The battery of our mini drone hangs under its circuit board, and this part closes the pod from below. Datum: floor z 0, pod centre, x along the battery.

The frame's ring, radius 15.35 to 16.5 mm, ends at z 15.8; inside it, ledges of radius 15.15 reach down to z 15.1, and 3 mm posts at (7.8, −10.3) and (−7.8, 10.3) to z 12.3. Two 1.4 mm screws come from below at radius 18.4, −59° and 121°.

The battery, 26 × 17 mm and centred at x 0.4, spans z 6.45 to 14.95, on a 0.5 mm foam pad. Its edges are rounded to 1.5 mm, and its last 2 mm toward +x, the protection board, are only 12 mm wide and span z 8.2 to 13.2. The board's underside is at z 16.7. From it hang:
- a USB Micro-B socket, 7.5 × 2.45, at (0, −12.6), mouth at z 5.2;
- a switch, 8.5 × 3.7, at (−1.8, 11.7), down to z 13.2; its lever, 1.5 square, slides 2 mm along x, tip at z 9.2;
- a 3 mm infrared emitter at (5.3, 11.6), tip at z 11.5;
- an infrared receiver at (−6.9, −11), looking down.

The emitter's light must not reach the receiver inside. A pressure sensor needs outside air. 200,000 a year.

Battery, socket and switch end at three different heights, and that gives the shape: a round tub with its floor at z 5 under the battery, and raised shoulders at z 11 on both sides. The switch lever then stands 1.8 mm proud for a fingernail, and the emitter and the receiver look out close to their windows. The socket gets a well of its own down to the floor, with an opening of 8 × 3 mm.

ABS is moulded with walls of 0.95 mm; it holds its shape round the openings. All of them lie along the draw, so there are no slides.

A tube round the emitter, 3.3 mm in the bore, rises to 0.1 mm below the board and shuts its light in. For that the ABS must be coloured with carbon black: the tube's wall is only 0.85 mm, and natural or merely dyed ABS lets infrared through. Ribs leave the battery 0.4 mm at each end, and the bay leaves 0.3 mm at each side. Two slots in the floor let air in. The mouth slips over the frame's ledges, and two ears, 1 mm thick, take the screws.

The model, in CadQuery:

```python
"""Belly cover."""

import cadquery as cq

CLEAR_D = 1.6
KEEL_Z = 15.8
POD_R = 16.5
EAR_R, EAR_ANGLES, EAR_D = 18.4, (-59, 121), 3.4  # pod screws, in the pod's own frame
BELLY_Z, BELLY_R, BELLY_WALL, BELLY_EDGE = 5, 15.9, 0.95, 1.2
SHOULDER_Z, BAY_HALF = 11, 8.8  # switch and sensors open in the shoulders beside the cell
PORT_HALF = 4.2  # the socket reaches the floor in a well of its own, clear of the largest plug
BELLY_EAR_T = 1
SHROUD_D, SHROUD_BORE, SHROUD_GAP = 5, 3.3, 0.1  # shuts the downward emitter in, right up to the board
RECEIVER_WINDOW = 3
BELLY_VENTS, BELLY_VENT_L, BELLY_VENT_W = (-11.5, 11.5), 7, 1.2  # air for the pressure sensor
BOARD_Z = 16.7
SWITCH_AT, SOCKET_AT = (-1.8, 11.7), (0, -12.6)
DOWN_EMITTER_AT = (5.3, 11.6)
DOWN_EMITTER_TURN = -25
DOWN_RECEIVER_AT = (-6.9, -11)
SWITCH_TRAVEL = 2
LEVER_L = 1.5
LEVER_W = 1.5
SOCKET_L = 7.5
SOCKET_W = 2.45
CELL_L = 26
CELL_X = 0.4


def cone(r1, r2, height, at):
    """An upright cone standing on a point."""
    return cq.Workplane(obj=cq.Solid.makeCone(r1, r2, height, cq.Vector(*at)))


def ear():
    """A lug outside the pod wall that a pod screw passes, on +x."""
    root = POD_R - 0.6
    return (
        cq.Workplane("XY", origin=(0, 0, KEEL_Z))
        .moveTo(root, -EAR_D / 2)
        .lineTo(EAR_R, -EAR_D / 2)
        .threePointArc((EAR_R + EAR_D / 2, 0), (EAR_R, EAR_D / 2))
        .lineTo(root, EAR_D / 2)
        .close()
        .moveTo(EAR_R, 0)
        .circle(CLEAR_D / 2)
        .extrude(-BELLY_EAR_T)
    )


def belly_body(wall):
    """The belly's outside, or with a wall its inside: a round tub whose two sides are raised beside the cell, but for the socket's well."""
    top = KEEL_Z + (1 if wall else 0)
    height = top - BELLY_Z - wall
    top_r = BELLY_R - wall + (POD_R - 0.1 - BELLY_R) * height / (KEEL_Z - BELLY_Z - wall)
    x, y, shoulder = PORT_HALF + BELLY_WALL - wall, BAY_HALF + BELLY_WALL - wall, SHOULDER_Z + wall
    well = (
        cq.Workplane("XZ")
        .polyline([(-x, BELLY_Z - 1), (x, BELLY_Z - 1), (x + 0.15, shoulder), (-x - 0.15, shoulder)])
        .close()
        .extrude(2 * POD_R)
    )
    shoulders = (
        cq.Workplane("YZ")
        .polyline([(y, BELLY_Z - 1), (y + 0.15, shoulder), (2 * POD_R, shoulder), (2 * POD_R, BELLY_Z - 1)])
        .close()
        .extrude(POD_R + 1, both=True)
        .mirror("XZ", union=True)
        .cut(well)
    )
    return (
        cone(BELLY_R - wall, top_r, height, (0, 0, BELLY_Z + wall))
        .cut(shoulders)
        .faces("<Z")
        .edges()
        .fillet(BELLY_EDGE - wall / 1.5)
    )


floor = BELLY_Z + BELLY_WALL
belly = belly_body(0)
for angle in EAR_ANGLES:
    belly = belly.union(ear().rotate((0, 0, 0), (0, 0, 1), angle))
belly = belly.cut(belly_body(BELLY_WALL))

for side in (1, -1):
    end = CELL_L / 2 + side * CELL_X + 0.4
    length = BELLY_R - 0.4 - end
    belly = belly.union(
        cq.Workplane("XY", origin=(side * (end + length / 2), 0, floor))
        .box(length, BELLY_WALL, 3, centered=(True, True, False))  # keeps the cell in the middle
    )

top = BOARD_Z - SHROUD_GAP
shroud = cone(SHROUD_D / 2 + 0.08, SHROUD_D / 2, top - SHOULDER_Z - 0.5, (*DOWN_EMITTER_AT, SHOULDER_Z + 0.5))
tie = (
    cq.Workplane("XY", origin=(*DOWN_EMITTER_AT, SHOULDER_Z + 0.5))
    .transformed(rotate=(0, 0, 90 + DOWN_EMITTER_TURN))
    .box(SHROUD_D / 2 + 0.5, SHROUD_BORE, KEEL_Z - SHOULDER_Z - 1.5, centered=(False, True, False))
)  # ties the shroud to the wall
bore = cone(SHROUD_BORE / 2 - 0.05, SHROUD_BORE / 2 + 0.05, top - SHOULDER_Z, (*DOWN_EMITTER_AT, SHOULDER_Z))
belly = belly.union(shroud).union(tie).cut(bore)

switch_slot = (
    cq.Workplane("XY", origin=(*SWITCH_AT, SHOULDER_Z))
    .rect(LEVER_L + SWITCH_TRAVEL + 1, LEVER_W + 1)
    .extrude(BELLY_WALL)
    .edges("|Z")
    .fillet(0.4)
)
receiver_window = (
    cq.Workplane("XY", origin=(DOWN_RECEIVER_AT[0], DOWN_RECEIVER_AT[1] - 0.6, SHOULDER_Z))
    .circle(RECEIVER_WINDOW / 2)
    .extrude(BELLY_WALL)
)
belly = belly.cut(switch_slot).cut(receiver_window)

through = BELLY_WALL + BELLY_EDGE  # through the floor and the fillet inside it
vents = (
    cq.Workplane("XY", origin=(0, 0, BELLY_Z))
    .pushPoints([(x, 0) for x in BELLY_VENTS])
    .slot2D(BELLY_VENT_L, BELLY_VENT_W, 90)
    .extrude(through)
)
socket = (
    cq.Workplane("XY", origin=(*SOCKET_AT, BELLY_Z))
    .rect(SOCKET_L + 0.5, SOCKET_W + 0.55)  # USB Micro-B
    .extrude(through)
    .edges("|Z")
    .fillet(0.5)
)
belly = belly.cut(vents).cut(socket)

result = belly
```
